A strut braces the top of a ramp on a pupil-built robot. We need the piece that links the ramp's end block to the forked end of that strut.
- The block has a 12.2 mm wide face with a socket in its centre, the datum. The socket's mouth is eight-sided, 5.8 mm across flats. Its throat is 5.2 mm wide and centred 6.25 mm deep, and behind it a head can catch from 7.0 mm.
- The fork carries a 3.4 mm bar between ears 9.0 mm apart. The bar's axis lies 6.25 mm in front of the datum face and parallel to it. The ears end in a 3.3 mm radius round the bar.
- The strut meets the ramp at 65 degrees, so the bar cannot line up with the socket's eight flats.
- The strut pulls or pushes with up to 6 N, parallel to the block's face.
- Joined and parted by hand, many times, indoors.
- 40,000 pieces a year.

The 65 degree angle decides the stud. An eight-sided root would lock in steps of 45 degrees, so this one is round, 5.7 mm, and turns in the socket. Its 5.5 mm head still catches behind the throat.

For the bar I use an open C-clip. Its gap is 3.1 mm, so each lip springs 0.15 mm to pass the 3.4 mm bar, and a 20 degree lead-in guides it on. The clip is 8.6 mm wide, 0.2 mm clear of each ear.

A square plate, 12.2 mm wide and 1.3 mm thick, rests on the block. The strut's force runs along the face, 6.25 mm above it, and the plate takes the tilt of 6 x 6.25 = 38 N mm. It leaves 1.6 mm under the ears' tips. A step thickens the clip's foot on the plate.

ABS has the spring for the lips and holds the stud. The clip draws along its own bore, so the mould needs no side core.

CAD program (build123d, mm):

```python
"""Hinge swivel."""

import functools
import math
from build123d import *

PITCH = 12.5
HALF = PITCH / 2
WIDTH = 12.2
DRAFT = 0.5
SLOPE = math.tan(math.radians(DRAFT))
MOUTH = 5.7
THROAT = 5.1
LAND = 1.0
THROAT_ANGLE = 20
FOOT_LENGTH, NECK, HEAD, HEAD_ANGLE = 2.4, 4.0, 5.5, 30
TIGHT = 0.04  # on the diameter
FOOT = MOUTH + 2 * HALF * SLOPE + TIGHT
THROAT_RUN, HEAD_RUN = (1 / math.tan(math.radians(angle)) for angle in (THROAT_ANGLE, HEAD_ANGLE))
SHOULDER = HALF + (LAND + (HEAD - THROAT - TIGHT) * THROAT_RUN) / 2
HEAD_LENGTH = 0.7
LEAD_IN = 0.4
ROOT = 0.3
BAR, CLIP, CLIP_WIDTH, CLIP_GAP, CLIP_LIP = 3.4, 6.4, 8.6, 3.1, 1.1
HINGE_PLATE = 1.3
CLIP_STEP = 1.1
CLIP_RIB = 0.9
CLIP_RIB_RISE = 0.5
CLIP_RIB_ANGLE = 80
FROM_X = (Align.MIN, Align.CENTER)


def octagon(flats):
    with BuildSketch() as shape:
        RegularPolygon(flats / 2, 8, major_radius=False, rotation=22.5)
    return shape.sketch


def drafted(outline, height):
    """Sections for a body that is widest at the parting, z = 0, and keeps its corners sharp up to height on both sides."""
    with BuildSketch() as face:
        add(outline)
        offset(amount=-height * SLOPE, kind=Kind.INTERSECTION)
    return [Pos(0, 0, -height) * face.sketch, outline, Pos(0, 0, height) * face.sketch]


def head_outline(end):
    """Half section of the lead-in at the end of a stud or pin."""
    return [(end - LEAD_IN, HEAD / 2), (end, HEAD / 2 - LEAD_IN), (end, 0)]


@functools.cache
def stud_foot():
    """Eight-sided, with the taper of a socket's mouth and a lead-in."""
    with BuildPart() as part:
        with BuildSketch(Plane.YZ.offset(-ROOT)):
            add(octagon(FOOT + 2 * ROOT * SLOPE))
        extrude(amount=ROOT + FOOT_LENGTH, taper=DRAFT)
        chamfer(part.faces().sort_by(Axis.X)[-1].edges(), ROOT)
    return part.part


@functools.cache
def stud(keyed=True):
    """Along x, on a face at x = 0. The eight-sided foot keys it in steps of 45 degrees; a round one swivels."""
    collar = (MOUTH - 2 * ROOT if keyed else MOUTH) / 2
    neck = [(FOOT_LENGTH + collar - NECK / 2, NECK / 2), (SHOULDER - (HEAD - NECK) / 2 * HEAD_RUN, NECK / 2)]
    with BuildPart() as part:
        with BuildSketch():
            Polygon((-ROOT, 0), (-ROOT, collar), (FOOT_LENGTH, collar), *neck, (SHOULDER, HEAD / 2), *head_outline(SHOULDER + HEAD_LENGTH), align=None)
        revolve(axis=Axis.X)
        if keyed:
            add(stud_foot())
    return part.part


@functools.cache
def hinge_clip():
    """A plate on x = 0 with a step and a ribbed C that snaps round a fork's bar; the bar lies along z."""
    with BuildPart() as part:
        with BuildSketch():
            Rectangle(HINGE_PLATE, WIDTH, align=FROM_X)
        extrude(amount=WIDTH / 2, both=True, taper=DRAFT)
        with BuildSketch(mode=Mode.PRIVATE) as outline:
            with Locations((HINGE_PLATE / 2, 0)):
                Rectangle(HALF - BAR / 2 - HINGE_PLATE / 2, BAR, align=FROM_X)
                Rectangle(HINGE_PLATE / 2 + CLIP_STEP, CLIP, align=FROM_X)
            with Locations((HALF, 0)):
                Circle(CLIP / 2)
                for side in (1, -1):
                    Rectangle(CLIP / 2 + CLIP_RIB_RISE, CLIP_RIB, rotation=side * CLIP_RIB_ANGLE, align=FROM_X)
                Circle(BAR / 2 + 0.01, mode=Mode.SUBTRACT)
                Rectangle(CLIP, CLIP_GAP, align=FROM_X, mode=Mode.SUBTRACT)
            flare = CLIP_GAP / 2 + (CLIP / 2 - CLIP_LIP) / THROAT_RUN
            Polygon((HALF + CLIP_LIP, -CLIP_GAP / 2), (HALF + CLIP / 2, -flare), (HALF + CLIP / 2, flare), (HALF + CLIP_LIP, CLIP_GAP / 2), align=None, mode=Mode.SUBTRACT)
        loft(drafted(outline.sketch, CLIP_WIDTH / 2), ruled=True)
    return part.part


with BuildPart() as part:
    add(hinge_clip())
    add(stud(keyed=False), rotation=(0, 0, 180))

result = part.part
```
